Background: in a C14 plug, three crimped pins sit in open cells at the back of a glass-filled nylon carrier. A first body has to seal the crimps, fix the cores and anchor the cord before an outer PVC body follows.

Depths from the plug's mouth; x and z from its centre.

- Cells: 4.8 x 8.7 mm at x -7, 0 and 7, from 21 to 26 mm, each with a 4 x 3.6 mm window above and below. The carrier is 20.8 x 10.6 mm.
- Cores, 1.9 mm, leave the crimps at 24.5 mm, at x ±7, z -2 and x 0, z 2. The middle one is earth, with a bow of slack to be kept.
- Cord: 5.6 mm PVC jacket from 33.5 mm on.
- Outer body: 23 x 15 mm to 38 mm, then a round guard 13 mm across. It needs 1 mm of thickness.
- 60 N cord pull, slip under 2 mm.
- Number a year: 500,000.

Two bonds are wanted and only one comes free. Plasticised PVC fuses to the jacket and the cores, but not to glass-filled nylon. So the shot also fills the three cells and enters their windows, where it locks to the carrier and encloses every crimp.

Behind the carrier the part is a wedge. It starts at 19.4 x 10 mm, wide enough for cores 14 mm apart, and shrinks to 9 x 8.4 mm at 38 mm, as the cores run together. The outer body keeps at least 1.3 mm round it.

A sleeve of the same section runs on to 41.5 mm, into the guard's root. In all, 8 mm of jacket is gripped: 60 / (π x 5.6 x 8) = 0.43 MPa on the bond, with the slip still to be tested.

The earth core is shot over in its bow and keeps its slack.

CAD program (CadQuery, mm):

```python
"""C14 inner mould."""

from math import cos, radians, sin, tan
import cadquery as cq

DRAFT, CORE_DRAFT = 1, 0.6
POLE_PITCH, EARTH_OFFSET = 14, 4
C14_POLES = {"Line": (-POLE_PITCH / 2, -EARTH_OFFSET / 2), "Neutral": (POLE_PITCH / 2, -EARTH_OFFSET / 2), "Earth": (0, EARTH_OFFSET / 2)}
CORD_D = 5.6
CORD_BORE = 4.4
CORE_D = 1.9
CORE_CIRCLE = 2.3
BARE_L = 3
JACKET_Y = 33.5  # where the jacket ends in the plug
BUNDLE_L = 2  # the cores still lie too close for melt to run between them
EARTH_BOW = (3, 3)  # x and z of the slack in the earth core, which is the longest and is strained last
GUARD_L = 22.5
C14_INNER, INNER_BACK = (19.4, 10, 1), (9, 8.4, 3)
INNER_LAND, WEDGE_END = 1.6, 38
SLEEVE_L = 3.5  # the inner mould holds the jacket so far into the guard's root
SHROUD_L = 19
BOSS_W, BOSS_H, BOSS_END = 20.8, 10.6, 26
CELL_W, CELL_H, CELL_Y, CELL_R = 4.8, 8.7, 21, 0.6  # one cell round each crimp
KEY_W, KEY_L = 4, 3.6  # windows in the cells, through which the pins are crimped and both shots of PVC fuse
KEY_Y = CELL_Y + KEY_L / 2
PIN_COLLAR_END = 19.5
TAIL_D, TAIL_END = 2.4, 24.5
FLAT_W, FLAT_H = 2.7, 1.6  # the barrel as crimped
C14_END = 38


def across(y, x=0, z=0):
    """The plane across an end at y: sketch x is x, sketch y is z, and it faces the front."""
    return cq.Workplane("XZ", origin=(x, y, z))


def grip_section(w, h, r):
    """A rounded rectangle whose sides lean in from mid height."""
    top = w / 2 - tan(radians(DRAFT)) * h / 2
    points = [(w / 2, 0), (top, h / 2), (-top, h / 2), (-w / 2, 0), (-top, -h / 2), (top, -h / 2), (w / 2, 0)]
    return cq.Sketch().polygon(points).vertices(">Y or <Y").fillet(r).reset()


def tail_path(pole):
    """A core's way from its crimp into the jacket."""
    x, z = C14_POLES[pole]
    crimp = cq.Vector(x, TAIL_END, z)
    angle = radians(90 - 120 * x / (POLE_PITCH / 2))
    mouth = cq.Vector(CORE_CIRCLE / 2 * cos(angle), JACKET_Y, CORE_CIRCLE / 2 * sin(angle))
    fan = cq.Vector(x, BOSS_END, z)
    bow = [cq.Vector(EARTH_BOW[0], (BOSS_END + JACKET_Y) / 2, EARTH_BOW[1])] if pole == "Earth" else []
    path = [cq.Edge.makeLine(crimp, fan)]
    for start, end in zip([fan, *bow], [*bow, mouth]):
        ease = cq.Vector(0, (end.y - start.y) / 2, 0)
        path.append(cq.Edge.makeBezier([start, start + ease, end - ease, end]))
    return cq.Workplane(obj=cq.Wire.assembleEdges(path))


def inner_outside():
    """An inner mould: a wedge over the cores and a sleeve on the jacket. It also fills the cells round the crimps."""
    sections = [
        grip_section(*section).moved(cq.Location(cq.Vector(0, 0, -y)))
        for y, section in (
            (CELL_Y, C14_INNER),
            (BOSS_END + INNER_LAND, C14_INNER),
            (WEDGE_END, INNER_BACK),
            (C14_END + SLEEVE_L, INNER_BACK),
        )
    ]
    return across(0).placeSketch(*sections).loft(ruled=True)


def pin_carrier():
    """The shroud's boss, with its cells and windows."""
    cell = cq.Sketch().rect(CELL_H, CELL_W).vertices().fillet(CELL_R).reset()
    cells = (
        cq.Workplane("ZX", origin=(0, CELL_Y, 0))
        .rarray(1, POLE_PITCH / 2, 1, 3)
        .placeSketch(cell)
        .extrude(BOSS_END - CELL_Y, taper=-CORE_DRAFT)
    )
    windows = (
        cq.Workplane("XY", origin=(0, KEY_Y, 0))
        .rarray(POLE_PITCH / 2, 1, 3, 1)
        .box(KEY_W, KEY_L, BOSS_H)
    )
    boss = across(SHROUD_L).rect(BOSS_W, BOSS_H).extrude(SHROUD_L - BOSS_END)
    return boss.cut(cells).cut(windows)


inner = inner_outside().cut(pin_carrier())

# jacket and bundled cores
inner = inner.cut(across(JACKET_Y).circle(CORD_D / 2).extrude(-2 * GUARD_L))
inner = inner.cut(across(JACKET_Y).circle(CORD_BORE / 2).extrude(BUNDLE_L))

for pole, (x, z) in C14_POLES.items():
    tail = across(PIN_COLLAR_END, x, z).circle(TAIL_D / 2).extrude(PIN_COLLAR_END - (TAIL_END - BARE_L))
    barrel = across(TAIL_END, x, z).slot2D(FLAT_W, FLAT_H).extrude(BARE_L)
    core = (
        cq.Workplane("ZX", origin=(x, TAIL_END, z))
        .circle(CORE_D / 2)
        .sweep(tail_path(pole), transition="transformed")
    )
    inner = inner.cut(tail).cut(barrel).cut(core)

result = inner
```
